- Locks the height of a scooter's handlebar and is released by a parent's thumb from the front. 60,000 a year.
- Datum: its hinge pin, 3 mm across, lying crosswise between rails 16.5 mm apart.
- Behind the pin by 4.6 mm runs the face of a sliding rack, 10 mm wide. Its grooves are 1.8 mm deep at 5 mm pitch; one stands 19 mm above the pin at every setting. From the face inward the upper flank falls at 8 degrees, from 1.2 mm above that height, and the lower at 19, from 0.9 mm below it; the lower edge is bevelled 0.7 mm deep at 45 degrees.
- A spring, 6.5 mm across and 9.2 mm long, pushes forward from the pin's plane, 7.5 mm below the pin.
- The cover's opening is 16.7 mm wide, from 13.2 mm below to 26.8 mm above the pin.
- The rack presses down with up to 500 N, and pulls up when the scooter is lifted by its bar.
- It may swing 7.6 degrees.

Load must never open this latch, so its geometry comes first. The teeth bear about 5.5 mm behind the pin and 18 to 25 mm above it. With flanks at 8 and 19 degrees, both the downward push and the upward pull then turn the teeth further into the rack.

Two teeth share the load. Each is 9.4 mm wide and reaches 1.66 mm deep, so 500 N gives about 16 MPa. The arm below them is a strut, roughly 4 x 9.4 mm, standing on a boss that spans the pin. PA6-GF30 carries this.

In front, a plate 16 mm wide and 38 mm high fills the cover's opening. A lip near its lower end takes the thumb, and a short tapered stud behind it holds the spring. A full swing draws the lower tooth back 2.5 mm, clear of the groove. The mould pulls along the pin and parts in the middle, so the teeth need no side cores.

CAD program (CadQuery, mm):

```python
"""Latch. The origin is on the pin."""

import math
import cadquery as cq

DRAFT = 0.55
CHANNEL_W = 10.2
CHANNEL_Y = -5.6
PITCH = 5
STRIP_T = 4.6
GROOVE_DEPTH = 1.8
UPPER_FLANK, LOWER_FLANK, LEAD_IN = 8, 19, 0.7
LATCH_Y = -14.8
LATCH_W = 16
LATCH_LOW = -11.2
LATCH_TOP = 26.4
LATCH_FACE, LATCH_BACK, PAWL_Z, LATCH_SPRING_Z = -11.5, -9.2, 19, -7.5
LATCH_PIN_D = 3


def slab(points, width, draft):
    """The side outline of (y, z) points, so wide across x."""
    middle = cq.Wire.makePolygon([cq.Vector(0, y, z) for y, z in points], close=True)
    inset = width / 2 * math.tan(math.radians(draft))
    side = middle.offset2D(-inset, "intersection")[0].moved(cq.Location(cq.Vector(width / 2, 0, 0)))
    half = cq.Workplane(obj=cq.Solid.makeLoft([middle, side], True))
    return half.mirror("YZ", union=True)


def groove(y, z, play=0):
    """Side outline of a groove in the strip, whose face is at y; with play, of the latch's tooth. A load on either flank draws the tooth in."""
    def upper(depth):
        return y + depth, z + 1.2 - depth * math.tan(math.radians(UPPER_FLANK)) - 2 * play

    def lower(depth):
        return y + depth, z - 0.9 - depth * math.tan(math.radians(LOWER_FLANK)) + play

    throat = lower(LEAD_IN - play)
    return [upper(-0.3), upper(GROOVE_DEPTH - play), lower(GROOVE_DEPTH - play), throat, (y - 0.3, throat[1] - LEAD_IN - 0.3 + 2 * play)]


strip = CHANNEL_Y - STRIP_T - LATCH_Y

plate = [(LATCH_BACK, LATCH_LOW), (LATCH_BACK, LATCH_TOP), (LATCH_FACE, LATCH_TOP), (LATCH_FACE, LATCH_LOW + 7),
         (LATCH_FACE - 2.2, LATCH_LOW + 3), (LATCH_FACE - 1, LATCH_LOW)]
# The arm starts inside the plate and ends inside the pin's barrel
arm = [(LATCH_BACK - 1, -1.5), (0, -1.5), (0, 2.5), (LATCH_BACK - 1, 2.5)]
barrel = cq.Workplane("YZ").circle(3.6).extrude(LATCH_W / 2, both=True, taper=DRAFT)
rounded = (
    cq.Workplane("XY")
    .box(LATCH_W + 0.1, 40, 50.1)
    .edges("|Y").fillet(2.5)
    .translate((0, 0, LATCH_LOW + 25))
)
latch = (
    slab(plate, LATCH_W, DRAFT)
    .union(slab(arm, LATCH_W, DRAFT))
    .union(barrel)
    .intersect(rounded)
)

pawl = [(3, 0), (strip - 0.05, 12), (strip - 0.05, LATCH_TOP - 0.5), (LATCH_BACK - 1, LATCH_TOP - 0.5),
        (LATCH_BACK - 1, LATCH_TOP - 3.5), (0.4, LATCH_TOP - 3.5), (0.4, 12), (-1.5, 0)]
for outline in (pawl, groove(strip, PAWL_Z, 0.14), groove(strip, PAWL_Z + PITCH, 0.14)):
    latch = latch.union(slab(outline, CHANNEL_W - 0.8, DRAFT))

# Post for the spring
spring_post = (
    cq.Workplane("ZX", origin=(0, LATCH_BACK - 0.5, LATCH_SPRING_Z))
    .circle(3.9 / 2)
    .extrude(3, taper=6)
)
pin_hole = cq.Workplane("YZ").circle(LATCH_PIN_D / 2 + 0.08).extrude(10, both=True)
latch = latch.union(spring_post).cut(pin_hole)

result = latch
```
